- Job: keep a spotlight's turning metal stem bonded to earth through a spring that rubs on this part.
- Datum: the swivel axis, with z = 0 on the plastic housing's floor, where the part lies.
- A spigot of 14.8 mm diameter passes through it.
- A wave spring, 15 mm inside and 22 mm outside, bears on it at z = 1.2 with 35 N.
- Turning parts above reach 11 mm from the axis.
- Two ribs on the floor, 4.4 mm apart and 3 mm high, run from x = 12.3 to 17.3 and can stop it from turning. The housing's wall is at x = 16.7.
- One 18 AWG earth lead is soldered to it before it goes into the housing, clear of the turning parts.
- Dry indoor use; 100,000 a year.

A flat ring with one bent tag does all three jobs: spring seat, anchor and solder point. Brass C260 solders well and stamps cleanly in a progressive die.

The ring is 22 mm outside, to match the spring, and 15.2 mm inside, which leaves 0.2 mm a side round the spigot. It is 1.2 mm thick, as the spring's height asks.

The tag is 4 mm wide and stands between the ribs with 0.2 mm a side. The spring's drag is about 35 N × 0.2 × 9.3 mm = 65 N·mm, or 5 N at the tag, so the ribs hold it easily.

The tag turns up at x = 13.5, 2.5 mm outside the turning parts, with an inner bend radius of one thickness. It rises to 8 mm and has a 1.4 mm eye at z = 6, well above the ribs, so that the soldered joint clears them as the washer goes in. Soldered in place, the brass would carry the iron's heat into the plastic ribs and floor.

CAD program (FreeCAD, mm):

```python
"""Earth washer."""

import math

import FreeCAD as App
import Part
from FreeCAD import Vector

EYE_Y = 2
EYE_D = 1.4
WASHER_D = 22
WASHER_BORE = 15.2
EARTH_T, TAG_W, TAG_X, TAG_H = 1.2, 4, 13.5, 8  # earth washer

y = -TAG_W / 2
bend = Vector(TAG_X - EARTH_T, y, 2 * EARTH_T)
diagonal = Vector(math.sqrt(0.5), 0, -math.sqrt(0.5))

p1 = Vector(0, y, 0)
p2 = Vector(TAG_X - EARTH_T, y, 0)
p3 = Vector(TAG_X + EARTH_T, y, 2 * EARTH_T)
p4 = Vector(TAG_X + EARTH_T, y, TAG_H)
p5 = Vector(TAG_X, y, TAG_H)
p6 = Vector(TAG_X, y, 2 * EARTH_T)
p7 = Vector(TAG_X - EARTH_T, y, EARTH_T)
p8 = Vector(0, y, EARTH_T)

profile = Part.Wire([
    Part.LineSegment(p1, p2).toShape(),
    Part.Arc(p2, bend + diagonal * (2 * EARTH_T), p3).toShape(),
    Part.LineSegment(p3, p4).toShape(),
    Part.LineSegment(p4, p5).toShape(),
    Part.LineSegment(p5, p6).toShape(),
    Part.Arc(p6, bend + diagonal * EARTH_T, p7).toShape(),
    Part.LineSegment(p7, p8).toShape(),
    Part.LineSegment(p8, p1).toShape(),
])
side = Part.Face(profile).extrude(Vector(0, TAG_W, 0))

bore = Part.makeCylinder(WASHER_BORE / 2, EARTH_T)
eye = Part.makeCylinder(
    EYE_D / 2, TAG_X + 2 * EARTH_T, Vector(0, 0, TAG_H - EYE_Y), Vector(1, 0, 0)
)

ring = (
    Part.makeCylinder(WASHER_D / 2, EARTH_T)
    .fuse(side)
    .cut(bore)
    .cut(eye)
    .removeSplitter()
)

result = ring
Part.show(result)
```
